Four of these guide and carry a flat steel locking slide under the floor of a thermal cycler's removable heating unit, so 12,000 are needed a year. Measured down from the floor's underside, the slide lies between 5 and 7.5 mm and moves 22 mm along a 13.4 mm wide slot, which ends in a 20 mm round opening; the floor is 2 mm sheet with a 4.5 mm hole over each place. A locking post with an 18 mm head stands 19.5 mm away, centre to centre, and if somebody lifts the whole instrument by the heating unit, each place carries up to 54 N from the slide up into the floor.

The slide must run freely at a fixed height and hang safely from the floor. A round body with a groove does both, and it is turned complete from stainless 303 bar.

The groove is 13 mm in diameter and 2.7 mm wide. That leaves 0.2 mm on each side in the slot and 0.1 mm above and below the 2.5 mm slide, so it can neither tilt far nor bind.

Both collars are 18 mm across. They pass the slide's 20 mm opening when it is fitted, overlap the slot by 2.3 mm on each side, and stay 1.5 mm clear of the post's head. The upper collar is 4.9 mm high and sets the slide's level; the lower one is 2.4 mm thick and carries it.

An M4 thread runs right through, so the tap has no blind end. An 8 mm screw from above the floor holds in 6 mm of it.

CAD program (CadQuery, mm):

```python
"""Slide stud, drawn upward from its lower end at z = 0; its top at z = 10 meets the floor's underside.

PLATE_Z (the floor's underside), LEVER_Z and SLIDE_Z are heights in the whole instrument, and serve only to work out the collars.
"""

import cadquery as cq

POST_D = 18
NECK_D = 13
PLATE_Z = 197
LEVER_T = 3
LEVER_Z = PLATE_Z - 1.5 - LEVER_T
SLIDE_T = 2.5
STUD_H = 10
SLIDE_Z = LEVER_Z - 0.5 - SLIDE_T

HEAD_H = PLATE_Z - SLIDE_Z - SLIDE_T - 0.1
STUD_NECK = SLIDE_T + 0.2

result = (
    cq.Workplane("XY")
    .circle(POST_D / 2)
    .extrude(STUD_H - HEAD_H - STUD_NECK)
    .faces(">Z")
    .workplane()
    .circle(NECK_D / 2)
    .extrude(STUD_NECK)
    .faces(">Z")
    .workplane()
    .circle(POST_D / 2)
    .extrude(HEAD_H)
    .faces(">Z")
    .workplane()
    .hole(4)
)
```
